One part, two jobs: the left half of a toy car's rear wing, and the toe of the robot that stands on the car's tail.

The datum is its hinge pin, with x outward from the car's centre plane. The hinge has one cheek ending at x 4.8 and another starting at x 11.75. A coiled pin, 2.2 mm free and 14 mm long, comes through from the inner side; it is made to grip in a 2.0 mm hole.

In car form the wing stands above the deck, whose surface is about 2.7 mm over the pin just ahead of it. For the robot it folds 90° rearward. The heel's edge is then 10.7 mm rearward of the pin and 23.2 mm below it, in car directions. Toe and heel must both touch the table, with the robot leaning no more than 5°.

Expect a 90 N pull from a child. The right half is separate. Output is 100,000 a year.

Folding turns height above the pin into reach toward the table. The wing's rear lip stands about 9.3 mm above the pin, so as a toe it reaches 9.3 mm against the heel's 10.7. The two touch about 24 mm apart, and the robot leans forward by about 3°.

The blade runs from the centre seam to an end plate at x 20.2, which also gives the toe its width. It is hollowed from below, so most of it does not sink. Above the lug, from x 3.7 to 12.7, a block about 4 mm thick stays solid to carry the hinge, and the face over it will show a shallow sink. The mould should be gated at the lug, so that this block is packed longest.

A lug hangs down between the cheeks, from x 4.95 to 11.5. Its width keeps the toe from twisting. Its eye is 4.6 mm across, so a 90 N pull gives 90 / ((4.6 − 2.0) × 6.55) = 5 MPa. The neck where the lug joins the blade lies 3 mm off the line from the pin to the rear lip, so a pull on the lip bends it. At 2.0 mm thick it would see 90 × 3 / (6.55 × 2.0² / 6) = 62 MPa, while ABS yields at about 40. The corners between lug and blade are therefore filled, front and rear, which makes the neck 3.2 mm thick. The bending is then 90 × 3 / (6.55 × 3.2² / 6) = 24 MPa, and the pull itself adds 90 / (6.55 × 3.2) = 4 MPa. The deck's slot leaves little room for more: it runs from 5.7 mm ahead of the pin, where the lug's front lies in car form, to 3.7 mm behind it, where the rear corner comes down when the toe is folded. The pin's spring brakes the hinge.

ABS, injection moulded, suits a visible part that is also stood on. The pin hole lies across the draw, and two slides form the side features.

The model, in CadQuery:

```python
"""Wing left, in car form. The origin is the car's, on the ground in its centre plane: y runs rearward, z up, and the hinge pin lies along x at y 56, z 26."""

import math
import cadquery as cq

DRAFT, CORE_DRAFT = 1.0, 0.6
SPLIT = 0.15  # half of the centre seam
PIN_D = 2.0
PIN_LEAD = 0.4
ANKLE = (56.0, 26.0)
EYE_R = 2.3
ANKLE_LUG_X = (4.95, 11.5)
WING = [(SPLIT, [(46.1, 29.5), (46.5, 34.2), (50.5, 34.6), (54.6, 35.5), (53.2, 28.9)]), (7, [(45.7, 29.4), (46.1, 34.1), (50.2, 34.4), (54.2, 35.3), (52.9, 28.7)]),
        (13.7, [(45.2, 29.1), (45.5, 33.8), (49.4, 34.0), (53.4, 34.9), (52.3, 28.5)])]
WING_OUTER = [(13, [(45.7, 29.2), (45.9, 33.1), (49.5, 33.85), (53.4, 34.9), (52.1, 28.6)]), (18.6, [(45.3, 28.2), (45.5, 32.9), (49.3, 33.5), (52.9, 34.5), (51.9, 28.0)])]
WING_BLEND, WING_EDGE = [0, 1.2, 2.0, 0.9, 0], 0.5
WING_ROOM = [(1.5, 47.5), (17.0, 46.8), (17.0, 50.6), (12.7, 51.0), (12.7, 49.6), (3.7, 49.6), (3.7, 51.6), (1.5, 51.7)]
END_PLATE = [(42.6, 28.7, 0.5), (44.3, 33.9, 0.7), (49, 34.1, 12), (54.0, 35.3, 0.7), (53.2, 30.0, 0.8), (45.2, 29.7, 1.5), (44.4, 28.7, 0.5)]
END_PLATE_X, WING_LAMP = (17.9, 20.2), [(14.2, 44.9, 0.4), (18.5, 44.7), (18.5, 46.3), (14.2, 46.3)]
# The lug's neck is 3.2 thick; its front and its rear corner clear the ends of the deck's slot
ANKLE_LUG = [(49.8, 30), (ANKLE[0] - EYE_R, ANKLE[1] - EYE_R, 3), (ANKLE[0] + EYE_R, ANKLE[1] - EYE_R, EYE_R), (ANKLE[0] + EYE_R, ANKLE[1] + 2, EYE_R), (53.7, 29.77, 0.5), (53.0, 32.5)]


def rect(u0, u1, v0, v1):
    return [(u0, v0), (u1, v0), (u1, v1), (u0, v1)]


def inset(points, by):
    """The counterclockwise outline with each side moved inward. The radii of outward corners follow."""
    ps = [cq.Vector(*p[:2]) for p in points]
    normals = [cq.Vector(0, 0, 1).cross(b - a).normalized() for a, b in zip(ps, ps[1:] + ps[:1])]
    out = []
    for k, p in enumerate(ps):
        a, b = normals[k - 1], normals[k]
        q = p + (a + b) * (by / (1 + a.dot(b)))
        r = points[k][2] if len(points[k]) > 2 else 0
        out.append((q.x, q.y, max(r - by, 0.05) if r else 0))
    return out


def outline(corners, radii=None, blends=None):
    """A closed wire whose corners are rounded by radii, or blended over a length each way."""
    edges, ends, n = [], [], len(corners)
    for k, p in enumerate(corners):
        a, b = corners[k - 1] - p, corners[(k + 1) % n] - p
        u, v, half = a.normalized(), b.normalized(), a.getAngle(b) / 2
        if radii and radii[k]:
            back = radii[k] / math.tan(half)
            crown = p + (u + v).normalized() * (radii[k] / math.sin(half) - radii[k])
            start, end = p + u * back, p + v * back
            ends.append((start, end, cq.Edge.makeThreePointArc(start, crown, end)))
        elif blends and blends[k]:
            start, end = p + u * min(blends[k], 0.48 * a.Length), p + v * min(blends[k], 0.48 * b.Length)
            ends.append((start, end, cq.Edge.makeBezier([start, p, end])))
        else:
            ends.append((p, p, None))
    for (_, end, corner), (start, _, _) in zip(ends, ends[1:] + ends[:1]):
        if corner is not None:
            edges.append(corner)
        if (start - end).Length > 1e-5:
            edges.append(cq.Edge.makeLine(end, start))
    return cq.Wire.assembleEdges(edges)


def flat(plane, points, at=0):
    """The outline (u, v, radius) as a wire on that plane."""
    plane = cq.Plane.named(plane)
    return outline([plane.toWorldCoords((p[0], p[1], at)) for p in points], [p[2] if len(p) > 2 else 0 for p in points])


def prism(points, start, end, draft=DRAFT):
    """The outline drawn from start to end along z, narrowing by the draft."""
    narrowed = inset(points, abs(end - start) * math.tan(math.radians(draft)))
    return cq.Workplane(obj=cq.Solid.makeLoft([flat("XY", points, start), flat("XY", narrowed, end)], True))


def skin(rows, blends=None, ruled=False):
    """A loft along x through rows (station, section)."""
    wires = [outline([cq.Vector(s, y, z) for y, z in section], blends=blends) for s, section in rows]
    return cq.Workplane(obj=cq.Solid.makeLoft(wires, ruled))


def end_plate():
    return (
        cq.Workplane("YZ")
        .add(flat("YZ", END_PLATE))
        .toPending()
        .extrude(END_PLATE_X[1] + 1)
        .intersect(prism(rect(*END_PLATE_X, 40, 57), 28, 37, CORE_DRAFT))
        .faces("<X or >X")
        .edges()
        .fillet(0.4)
    )


def ankle_lug():
    return (
        cq.Workplane("YZ", origin=(4, 0, 0))
        .add(flat("YZ", ANKLE_LUG, 4))
        .toPending()
        .extrude(8)
        .intersect(prism(rect(*ANKLE_LUG_X, 48, 60), 32.6, 23, CORE_DRAFT))
    )


def ankle_hole():
    """A hole along x for the hinge pin, with a lead-in."""
    mouth, r = ANKLE_LUG_X[0] + 0.05, PIN_D / 2
    deep = ANKLE_LUG_X[1] - mouth
    return (
        cq.Workplane("XY", origin=(mouth, *ANKLE))
        .polyline([(-0.1, 0), (-0.1, r + PIN_LEAD + 0.1), (PIN_LEAD, r), (deep, r), (deep, 0)])
        .close()
        .revolve(360, (0, 0, 0), (1, 0, 0))
    )


def make_wing_left():
    return (
        skin(WING, WING_BLEND)
        .intersect(prism(rect(SPLIT + 0.02, 22, 40, 58), 27, 37, CORE_DRAFT))
        .faces("<X")
        .edges("not <Z")
        .fillet(WING_EDGE)
        .union(skin(WING_OUTER, WING_BLEND, ruled=True))
        .union(end_plate())
        .union(prism(WING_LAMP, 29.9, 32.2))
        .cut(prism(WING_ROOM, 27, 32.2))
        .union(ankle_lug())
        .cut(ankle_hole())
    )


result = make_wing_left()
```
